Two M4 x 55 socket screws hold an instrument down through its corner holes. They are too long for the stack, and this part goes under each head to make up the difference.

From the top of the instrument down: 30 mm of housing with a 4.5 mm hole, a 14 mm post, then a plate tapped M4 right through its 10 mm. The plate lies flat on another part, so the screw must not come out underneath. We want at least 6 mm of thread in use.

The screw's head is 7 mm across. Tightened, it pulls with about 2 kN. The hole's axis is 4 mm from the housing's edges. The rig works outdoors. Ten pieces a year.

The stack takes 44 mm, so a bare 55 mm screw would reach 11 mm into a 10 mm plate and hit what lies below. A length of 4 mm leaves 7 mm in the thread and 3 mm to spare.

A plain ring turned from aluminium bar does it, anodised for the weather. The 4.5 mm bore matches the housing's hole. The outside is 9 mm, wider than the screw's head, so the pull is spread before it reaches the housing. It stands 0.5 mm over the housing's edges.

The head bears on a ring from 5.1 to 7 mm, inside the edge chamfers. That is 18 mm², so 2 kN gives about 110 MPa, well below the alloy's yield of some 275 MPa. All edges have 0.3 mm chamfers.

CAD program (FreeCAD, mm):

```python
"""Screw sleeve."""

import FreeCAD as App
import Part
from FreeCAD import Vector

CLEAR = {3: 3.4, 4: 4.5, 5: 5.5, 6: 6.6}
SLEEVE_D, SLEEVE_H = 9, 4


def section(*points):
    """A closed outline of straight lines on XZ; it is half of a turned piece, as radius and height."""
    corners = [Vector(r, 0, z) for r, z in points]
    return Part.Face(Part.makePolygon(corners + corners[:1]))


def ring_section(bore, outside, length, outer=0.3, inner=0.3):
    """Half of a ring that stands on z = 0, with its four edges chamfered."""
    a, b = bore / 2, outside / 2
    return section((a + inner, 0), (b - outer, 0), (b, outer), (b, length - outer), (b - outer, length),
                   (a + inner, length), (a, length - inner), (a, inner))


sleeve = ring_section(CLEAR[4], SLEEVE_D, SLEEVE_H).revolve(Vector(0, 0, 0), Vector(0, 0, 1), 360)

result = sleeve
Part.show(result)
```
